Top half of a 43 g indoor quadcopter. It guards four rotors from above and the side, and must take a 1 m fall (0.42 J).

Datum: floor under the feet, mid-body; x across, y to tail, z up; mm.
- Frame ring inside the rim: 102.8 x 86.8, corners R19.9, top z 13.5 (nose) to 15.7 (sides).
- Sockets: bore 3.2, floor z 21.1, at (±12.6, ±11.35); bore 3.4, floor z 15.4, at (±49, ±11.35). In each, a 1.4 screw rises 4.1.
- End sockets: bore 1.8, mouth z 18, at (±14.3, ±41.3).
- Rotors: 36 across, at (±30.8, ±22.7); tips to z 22.6, hubs to 23.7.
- Nose: bezel 10.2 at z 19; lamp domes 3.2 at x ±10.1, z 15.9.
- Power switch: top at (0, 21.5, 25.6), travel 0.2.
- Battery end: 19.4 wide at its top, z 22.8; 20.6 at z 11.65.
- Tub in the frame: walls at x ±10.55, curving outward from y ±31.8 at radius 11.15 to (±14.8, ±40.6); tops z 22.3, falling from y ±26 to z 18 at y ±35; the shell's skirts meet them. Motor leads rise in ducts outside them, at y ±14.45.
- To be held down by the roof: flight board, top z 23.1, at (±9, 20.8); video board, top z 27.6, at (±4.5, -29.5); camera, top z 22.25, at (0, -38.6); lamps, top z 17.4, at (±9.7, -39.9).

Envelope 120 x 100 x 40. Maker's minimum skin: 1. Yearly: 200,000.

The roof must stay clear of the blades, so I want a stiff plastic: ABS, injection moulded at this volume, with the minimum 1 mm skin. Measured straight down, 1 mm would be too little where the roof between the skirts slopes 29° towards nose and tail: the skin would be only 0.87 mm thick, 0.13 mm under the maker's minimum. So the underside there is the top shrunk by 1%: it lies 1 mm down in the middle and, without a step, 1.16 mm down at the steepest, which leaves 1.01 mm. The top is a low cushion that rises 8.9 mm from rim to middle, which clears the hubs and stiffens the roof.

Over the rotors it opens into a diamond lattice. The bars are about 1 mm wide and 1.25 mm deep, so they block little air and have their depth in the direction of a blow.

The power key is a tongue cut free in the roof: a disc of 8.1 mm on a 2.4 mm neck. A pip under it ends 0.2 mm above the switch, so 0.4 mm of bending works it and no separate button is needed.

Eight 3 mm posts enter the screwed sockets and are cored for the screws. Four end posts carry thinner pins. Ribs in the corners bear on the ring. Everything draws vertically except the three nose holes, which share one slide.

CAD program (build123d, mm):

```python
"""Upper shell."""

import math
from functools import cache
from build123d import *

WIDTH, LENGTH, CORNER_R, BOW = 105, 89, 21, 0.4
SKIN = 1
SKIN_SHRINK = 0.99  # the underside's size against the top's, which keeps the skin's thickness on the slopes
WALL = 0.9
DRAFT = 1
RIB_DRAFT = 0.5
PLAY = 0.1
LEAD_IN = 0.3
SHUT_DRAFT, COVE_R = 3, 0.5  # the lean of a window's edge where steel shuts on steel; the round in the shell's inside corners
EDGE_Z, CROWN, EDGE_R, CORNER_DROOP = 24, 8.9, 1, 0.8
FULL_X = 2.25  # how full the crown is across the body
CREST = {0: 1, 6: 1, 12: 0.995, 18: 0.975, 24: 0.925, 30: 0.805, 36: 0.55, 42: 0.18, 48: -0.2}  # its share of the crown along the spine
HEM_Z, HEM_RISE = 11, 2.5  # the rim's lower edge at the nose, and its rise to the sides
TOP = 34  # above everything
ROTOR_X, ROTOR_Y = 30.8, 22.7
UPPER_BAR = 0.9
BAR_ANGLE = 35
BAR_SIN, BAR_COS = math.sin(math.radians(BAR_ANGLE)), math.cos(math.radians(BAR_ANGLE))
NODE_Y, NODE_R = ROTOR_Y / 2, 0.4
NODES = [(ROTOR_X + side * NODE_Y * BAR_COS / BAR_SIN, k * NODE_Y) for side, ks in ((0, (-2, 0, 2)), (1, (-1, 1)), (-1, (-1, 1))) for k in ks]  # where two bars cross
OPEN_X0, OPEN_X1, OPEN_Y, OPEN_R0, OPEN_R1 = 11.2, 50.5, 42.3, 10.5, 19.5
REBATE, REBATE_DEEP, LATTICE_DEEP, GUSSET_R = 0.4, 0.35, 1.6, 4.5
RING_HIGH = 2.3
SPINE_X, SPINE_TURN = 10.55, 52  # the walls' middle; how far they follow the openings' corners
SKIRT = WALL + 0.28  # the shell's share of these walls, at its root
BEND_X, BEND_Y = OPEN_X0 + OPEN_R0, OPEN_Y - OPEN_R0
SEAM_Z, SEAM_END_Z, SEAM_Y0, SEAM_Y1 = 22.3, 18, 26, 35
POST_D = 3.0
POST_DX = 18.2
OUTER_SOCKET_Z = 16.6
POST_SINK = 1.2
POSTS = [(x, seat, seat - POST_SINK) for x, seat in ((ROTOR_X - POST_DX, SEAM_Z), (ROTOR_X + POST_DX, OUTER_SOCKET_Z))]  # x, top of the socket, foot of the post; each takes a screw from below
END_POST_R = 12
END_POST_D = 2.6
PIN_D = 1.6
PIN_LONG = 2.5
END_POST_X = BEND_X - END_POST_R * math.cos(math.radians(SPINE_TURN))
END_POST_Y = BEND_Y + END_POST_R * math.sin(math.radians(SPINE_TURN))
PILOT_D = 1.1
FLOOR_Z = 10.7  # underside of the tub
BAY_Z = FLOOR_Z + WALL
LEAD_D = 0.6
LEAD_Y = 14.45
NOSE_Y = -LENGTH / 2
LENS_Z = 19
HOOD = [(-0.3, 6.3, 25.2), (3, 4.9, 27), (5.2, 3.4, 27.7), (7, 2, 27.3)]  # behind the nose, radius, height of the ridge
BEZEL_D = 10.2
BEZEL_STUB_D = 9.2
BEZEL_Y = -43.35
BARREL_LONG = 2.6
SENSOR_WIDE = 6.5
CAMERA_Y = BEZEL_Y + WALL + LEAD_IN + BARREL_LONG
POCKET_X = 2.3
LED_X, LED_Z, LED_TIP_Y, LED_TOE = 10.1, 15.9, -42.9, 8
LED_D = 3
LED_LONG = 5.16
LED_FLANGE = 1
DOME_D = 3.2
DOME_STUB_D = 2.6
DOME_Y = -43.9
KEY_Y, KEY_D, KEY_SLOT, KEY_NECK, KEY_ROOT_Y = 19.8, 8.1, 0.6, 2.4, 14.2
SIGN_D, SIGN_LINE, SIGN_HIGH = 4, 0.5, 0.15  # the relief that a finger finds the key by
SWITCH_Y = 21.5
SWITCH_HIGH = 2.5
PIP_D = 1.8
PIP_GAP = 0.2
BOARD_THICK = 0.8
BOARD_Z = SEAM_Z
BOARD_TOP = BOARD_Z + BOARD_THICK
PEG_X = 7.5
CLAMP_Y = 20.8
WIFI_Y = -29.5
WIFI_WIDE = 16
WIFI_LONG = 16
CASE_WIDE = 19.2
BAY_PLAY = 0.2
NOTCH_WIDE = 19.8
NOTCH_Z = 23.3
CHEEK_LONG = 4
CHEEK_X = 11.45
GUIDE_X = CASE_WIDE / 2 + BAY_PLAY
DUCT_X = GUIDE_X + WALL
UP = (Align.CENTER, Align.CENTER, Align.MIN)
LAMP = Location((LED_X, LED_TIP_Y, 0), LED_TOE) * Pos(0, LED_LONG)


def both_sides(solids):
    return [*solids, *(s.mirror(Plane.YZ) for s in solids)]


def all_quarters(solids):
    return both_sides([*solids, *(s.mirror(Plane.XZ) for s in solids)])


def drafted(plan, root, tip, draft=RIB_DRAFT):
    """Each face of the plan drawn from height root to height tip, growing slimmer by the draft."""
    faces = [f if f.normal_at().Z > 0 else -f for f in plan.faces()]
    solids = [Solid.extrude_taper(f, (0, 0, abs(tip - root)), draft) for f in faces]
    return [(s if tip > root else s.mirror(Plane.XY)).moved(Location((0, 0, root))) for s in solids]


def rib(x0, x1, y0, y1, root, tip, draft=RIB_DRAFT):
    """A drafted rib whose tip has the given plan."""
    grow = abs(tip - root) * math.tan(math.radians(draft))
    with BuildSketch() as plan:
        with Locations(((x0 + x1) / 2, (y0 + y1) / 2)):
            Rectangle(abs(x1 - x0) + 2 * grow, abs(y1 - y0) + 2 * grow)
    return drafted(plan.sketch, root, tip, draft)[0]


def peg(x, y, d, root, tip, lead=0):
    """A drafted round post whose tip has the diameter d, and a chamfer of lead."""
    long, slope = abs(tip - root), math.tan(math.radians(RIB_DRAFT))
    with BuildPart() as post:
        Cone(d / 2 + long * slope, d / 2, long, align=UP)
        if lead:
            chamfer(post.edges().sort_by(Axis.Z)[-1], lead)
    return post.solid().moved(Plane((x, y, root), x_dir=(0, 1, 0), z_dir=(0, 0, tip - root)).location)


def mouth(x, y, d, z, way, lead=LEAD_IN):
    """The chamfer of a bore d that opens at height z, upward (1) or downward (-1)."""
    return Solid.make_cone(d / 2 - 0.1, d / 2 + lead + 0.1, lead + 0.2, Plane((x, y, z - way * (lead + 0.1)), x_dir=(0, 1, 0), z_dir=(0, 0, way)))


def skin_z(x, y):
    """Height of the cushion-shaped top."""
    u, v = abs(x) / (WIDTH / 2), abs(y) / (LENGTH / 2)
    return EDGE_Z + CROWN * (1 - u**FULL_X) * CREST[abs(y)] - CORNER_DROOP * (u * v) ** 2


@cache
def skin():
    stations = sorted({*CREST, *(-y for y in CREST)})
    return Face.make_surface_from_array_of_points([[(x, y, skin_z(x, y)) for y in stations] for x in range(-56, 57, 7)], tol=0.01, min_deg=3, max_deg=3)


def cushion(drop):
    """All that lies more than drop under the top."""
    return Solid.extrude(skin().moved(Location((0, 0, -drop))), (0, 0, -40))


def under_skin():
    """All that lies under the spine's skin: the top, shrunk, and SKIN lower in the middle."""
    drop = SKIN - (1 - SKIN_SHRINK) * (EDGE_Z + CROWN)  # shrinking lowers the middle by the rest
    return Solid.extrude(skin().scale(SKIN_SHRINK).moved(Location((0, 0, -drop))), (0, 0, -40))


def hem_z(x):
    return HEM_Z + HEM_RISE * (2 * x / WIDTH) ** 2


@cache
def dish(lift):
    """All that lies under the rim's lower edge, raised by lift."""
    reach = 0.75 * WIDTH
    with BuildPart() as under:
        with BuildSketch(Plane.XZ.offset(-LENGTH)):
            with BuildLine():
                arc = Bezier((-reach, hem_z(reach) + lift), (0, 2 * HEM_Z - hem_z(reach) + lift), (reach, hem_z(reach) + lift))
                Polyline(arc @ 1, (reach, -30), (-reach, -30), arc @ 0)
            make_face()
        extrude(amount=2 * LENGTH)
    return under.part


@cache
def outline(inset):
    """The plan of the rim: straight sides, bowed nose and tail."""
    x, y = WIDTH / 2 - inset, LENGTH / 2 - inset
    corner = y - BOW * (x / (WIDTH / 2 - CORNER_R)) ** 2
    with BuildSketch() as plan:
        with BuildLine():
            ThreePointArc((-x, -corner), (0, -y), (x, -corner))
            Line((x, -corner), (x, corner))
            ThreePointArc((x, corner), (0, y), (-x, corner))
            Line((-x, corner), (-x, -corner))
        make_face()
        fillet(plan.vertices(), CORNER_R - inset)
    return plan.sketch


@cache
def drum(inset):
    """The rim's drafted outline as a solid."""
    return drafted(outline(inset), HEM_Z - 1, TOP, DRAFT)[0]


@cache
def opening(grow):
    """The plan of the long opening on the +x side."""
    with BuildSketch() as plan:
        with Locations(((OPEN_X0 + OPEN_X1) / 2, 0)):
            Rectangle(OPEN_X1 - OPEN_X0 + 2 * grow, 2 * (OPEN_Y + grow))
        fillet(plan.vertices().group_by(Axis.X)[0], OPEN_R0 + grow)
        fillet(plan.vertices().group_by(Axis.X)[-1], OPEN_R1 + grow)
    return plan.sketch


@cache
def cells(grow, bar, gusset_r=0):
    """The air between the bars of one opening; the small triangles at the posts stay filled."""
    with BuildSketch() as plan:
        add(opening(grow))
        with Locations(*[(ROTOR_X, y) for y in (-ROTOR_Y, 0, ROTOR_Y)]):
            for angle in (BAR_ANGLE, -BAR_ANGLE):
                Rectangle(WIDTH / 1.5, bar, rotation=angle, mode=Mode.SUBTRACT)
        add([f for f in plan.faces() if f.area < 25], mode=Mode.SUBTRACT)
        fillet([v for v in plan.vertices() if any(math.dist((v.X, v.Y), node) < 1.2 * bar for node in NODES)], NODE_R)
        if gusset_r:
            fillet([v for v in plan.vertices() if v.X < OPEN_X0 + 0.01 and abs(v.Y) < ROTOR_Y], gusset_r)
    return plan.sketch


@cache
def spine_plan(thick):
    """One wall of the spine: straight, then round the corners of the opening."""
    with BuildSketch() as plan:
        with BuildLine():
            radius = BEND_X - SPINE_X
            Line((SPINE_X, -BEND_Y), (SPINE_X, BEND_Y))
            for end in (-1, 1):
                CenterArc((BEND_X, end * BEND_Y), radius, 180, -end * SPINE_TURN)
            offset(amount=thick / 2, side=Side.BOTH)
        make_face()
    return plan.sketch


@cache
def under_seam():
    """All that lies under the seam between the shell's skirts and the tub's walls."""
    with BuildPart() as under:
        with BuildSketch(Plane.YZ):
            half = [(LENGTH, 0), (LENGTH, SEAM_END_Z), (SEAM_Y1, SEAM_END_Z), (SEAM_Y0, SEAM_Z)]
            Polygon(*half, *[(-y, z) for y, z in reversed(half)], align=None)
        extrude(amount=WIDTH / 4, both=True)
    return under.part


@cache
def shell_outside():
    """The cushion with its camera hood, less the rebates, the lattice's cells and the slot round the key."""
    with BuildPart() as hood:
        for back, radius, ridge in HOOD:
            with BuildSketch(Plane.XZ.offset(-NOSE_Y - back)):
                with Locations(Location((0, ridge - radius), -90)):
                    Circle(radius)
        loft()
        add(drum(0), mode=Mode.INTERSECT)
    with BuildPart() as rebate:
        extrude(opening(REBATE), TOP, dir=(0, 0, 1))
        add(cushion(REBATE_DEEP), mode=Mode.SUBTRACT)
    with BuildSketch() as keyhole:
        for grow, mode in ((KEY_SLOT, Mode.ADD), (0, Mode.SUBTRACT)):
            with Locations((0, KEY_Y)):
                Circle(KEY_D / 2 + grow, mode=mode)
                Rectangle(KEY_NECK + 2 * grow, KEY_Y - KEY_ROOT_Y, align=(Align.CENTER, Align.MAX), mode=mode)
    with BuildPart() as sign:
        with BuildSketch(Plane.XY.offset(TOP)):
            with Locations((0, KEY_Y)):
                Circle(SIGN_D / 2)
                Circle(SIGN_D / 2 - SIGN_LINE, mode=Mode.SUBTRACT)
                Rectangle(3 * SIGN_LINE, SIGN_D, align=(Align.CENTER, Align.MAX), mode=Mode.SUBTRACT)
                Rectangle(SIGN_LINE, 0.6 * SIGN_D, align=(Align.CENTER, Align.MAX))
        extrude(amount=2, dir=(0, 0, -1))
        add(cushion(-SIGN_HIGH), mode=Mode.INTERSECT)
    with BuildPart() as body:
        add(drum(0))
        add(cushion(0), mode=Mode.INTERSECT)
        fillet(body.faces().sort_by(Axis.Z)[-1].edges(), EDGE_R)
        add([hood.part, *sign.solids()])
        add(both_sides(rebate.solids()), mode=Mode.SUBTRACT)
        add(both_sides(drafted(cells(0, UPPER_BAR, GUSSET_R), TOP, EDGE_Z - 4)), mode=Mode.SUBTRACT)
        extrude(Pos(0, 0, TOP) * keyhole.sketch, 4, dir=(0, 0, -1), mode=Mode.SUBTRACT)
    return body.part


@cache
def bezel_seat():
    """A shoulder behind the nose for the bezel."""
    with BuildPart() as seat:
        with BuildSketch(Plane.XZ.offset(-BEZEL_Y - WALL)):
            r = BEZEL_STUB_D / 2 + WALL + PLAY
            with BuildLine():
                arc = ThreePointArc((-r, LENS_Z), (0, LENS_Z - r), (r, LENS_Z))
                Polyline(arc @ 1, (r + 0.15, TOP), (-r - 0.15, TOP), arc @ 0)
            make_face()
        extrude(amount=2 * WALL)
    return seat.solid()


@cache
def shell_fittings():
    """What hangs from the roof: skirts, posts, ribs, the bezel's seat and the key's pip."""
    with BuildPart() as side:
        add(drafted(spine_plan(SKIRT), TOP, SEAM_END_Z - 1))
        add(under_seam(), mode=Mode.SUBTRACT)
        add(rib(NOTCH_WIDE / 2 + 0.15, CHEEK_X, LENGTH / 2 - CHEEK_LONG, LENGTH / 2, TOP, BAY_Z + PLAY))  # a cheek of the battery's notch
        # Ribs hold down the flight board, the video board and the lamp
        add(rib(PEG_X + 0.3, SPINE_X, CLAMP_Y - WALL / 2, CLAMP_Y + WALL / 2, TOP, BOARD_TOP + 0.05))
        add(rib(WIFI_WIDE / 4, WIFI_WIDE / 4 + WALL, WIFI_Y - 1.2, WIFI_Y + 1.2, TOP, BAY_Z + WIFI_LONG + 0.05))
        add(rib(-1, 1, -LED_FLANGE - 1.6, -LED_FLANGE - 1.6 + WALL, TOP, LED_Z + LED_D / 2 + 0.05).moved(LAMP))
    with BuildPart() as bearers:
        # Three ribs in each corner of the rim bear on the lower ring
        add(rib(ROTOR_X - WALL / 2, ROTOR_X + WALL / 2, OPEN_Y + 0.15, LENGTH / 2, TOP, HEM_Z))
        add(rib(OPEN_X1 + 0.15, WIDTH / 2, ROTOR_Y - WALL / 2, ROTOR_Y + WALL / 2, TOP, HEM_Z))
        with Locations(Location((OPEN_X1 - OPEN_R1, OPEN_Y - OPEN_R1), BAR_ANGLE)):
            add(rib(OPEN_R1 + 0.15, OPEN_R1 + 2, -WALL / 2, WALL / 2, TOP, HEM_Z))
        add(dish(RING_HIGH), mode=Mode.SUBTRACT)
    with BuildPart() as quarter:
        for (x, seat, foot), wall_x in zip(POSTS, (SPINE_X, WIDTH / 2)):
            add([peg(x, NODE_Y, POST_D, TOP, foot, LEAD_IN), rib(x, wall_x, NODE_Y - WALL / 2, NODE_Y + WALL / 2, TOP, seat + PLAY)])
            add([peg(x, NODE_Y, PILOT_D - 0.15, foot, foot + 11.6), mouth(x, NODE_Y, PILOT_D, foot, -1, 0.2)], mode=Mode.SUBTRACT)  # cored up to the roof
        add(peg(END_POST_X, END_POST_Y, END_POST_D, TOP, SEAM_END_Z))
        add(peg(END_POST_X, END_POST_Y, PIN_D - 2 * PLAY, SEAM_END_Z, SEAM_END_Z - PIN_LONG, LEAD_IN))
        add(rib(END_POST_X - WALL / 2, END_POST_X + WALL / 2, END_POST_Y, LENGTH / 2, TOP, SEAM_END_Z + PLAY))
        add(rib(SPINE_X, DUCT_X + LEAD_D, LEAD_Y - WALL / 2, LEAD_Y + WALL / 2, TOP, SEAM_Z + PLAY))  # roofs the motor leads' duct
    over_camera = rib(-POCKET_X, POCKET_X, CAMERA_Y + 0.5, CAMERA_Y + 0.5 + WALL, TOP, LENS_Z + SENSOR_WIDE / 2 + 0.05)
    pip = peg(0, SWITCH_Y, PIP_D, TOP, BOARD_TOP + SWITCH_HIGH + PIP_GAP)
    return [*both_sides(side.solids()), *all_quarters([*quarter.solids(), *bearers.solids()]), bezel_seat(), over_camera, pip]


@cache
def shell_room():
    """The hollow under the roof and the lattices, rounded where they meet rim, skirts and the bezel's seat, with the battery's notch in the tail."""
    between_skirts = rib(SKIRT / 2 - SPINE_X, SPINE_X - SKIRT / 2, -LENGTH, LENGTH, HEM_Z - 2, TOP)
    with BuildPart() as spine:
        add(under_skin())
        add(drum(SKIN), mode=Mode.INTERSECT)
        add(between_skirts, mode=Mode.INTERSECT)
        add(bezel_seat(), mode=Mode.SUBTRACT)
        fillet(spine.faces().sort_by(Axis.Z)[-1].edges(), COVE_R)
    with BuildPart() as room:
        add(cushion(LATTICE_DEEP))
        add(drum(SKIN), mode=Mode.INTERSECT)
        fillet(room.faces().sort_by(Axis.Z)[-1].edges(), COVE_R)
        add(between_skirts, mode=Mode.SUBTRACT)
        add(spine.part)
        add(shell_fittings(), mode=Mode.SUBTRACT)
        add(rib(-NOTCH_WIDE / 2, NOTCH_WIDE / 2, LENGTH / 2 - CHEEK_LONG - 1, LENGTH / 2 + 2, HEM_Z - 2, NOTCH_Z, SHUT_DRAFT))
    return room.part


@cache
def nose_holes():
    """The stepped seats of the bezel and of the two lamps' domes."""
    with BuildPart() as holes:
        with BuildSketch(Plane.XZ.offset(-NOSE_Y + 1)):
            with Locations((0, LENS_Z)):
                Circle((BEZEL_STUB_D + PLAY) / 2)
            with Locations((LED_X, LED_Z), (-LED_X, LED_Z)):
                Circle((DOME_STUB_D + PLAY) / 2)
        extrude(amount=NOSE_Y - 1 - BEZEL_Y - WALL - 0.3)
        with BuildSketch(Plane.XZ.offset(-NOSE_Y + 1)):
            with Locations((LED_X, LED_Z), (-LED_X, LED_Z)):
                Circle(DOME_D / 2 + PLAY)
        extrude(amount=NOSE_Y - 1 - DOME_Y)
        with BuildSketch(Plane.XZ.offset(-NOSE_Y + 1)):
            with Locations((0, LENS_Z)):
                Circle(BEZEL_D / 2 + PLAY)
        extrude(amount=NOSE_Y - 1 - BEZEL_Y)
    return holes.part


@cache
def make_upper_shell():
    with BuildPart() as shell:
        add(shell_outside())
        add(shell_room(), mode=Mode.SUBTRACT)
        add(dish(0), mode=Mode.SUBTRACT)
        add(nose_holes(), mode=Mode.SUBTRACT)
    return shell.part


result = make_upper_shell()
```
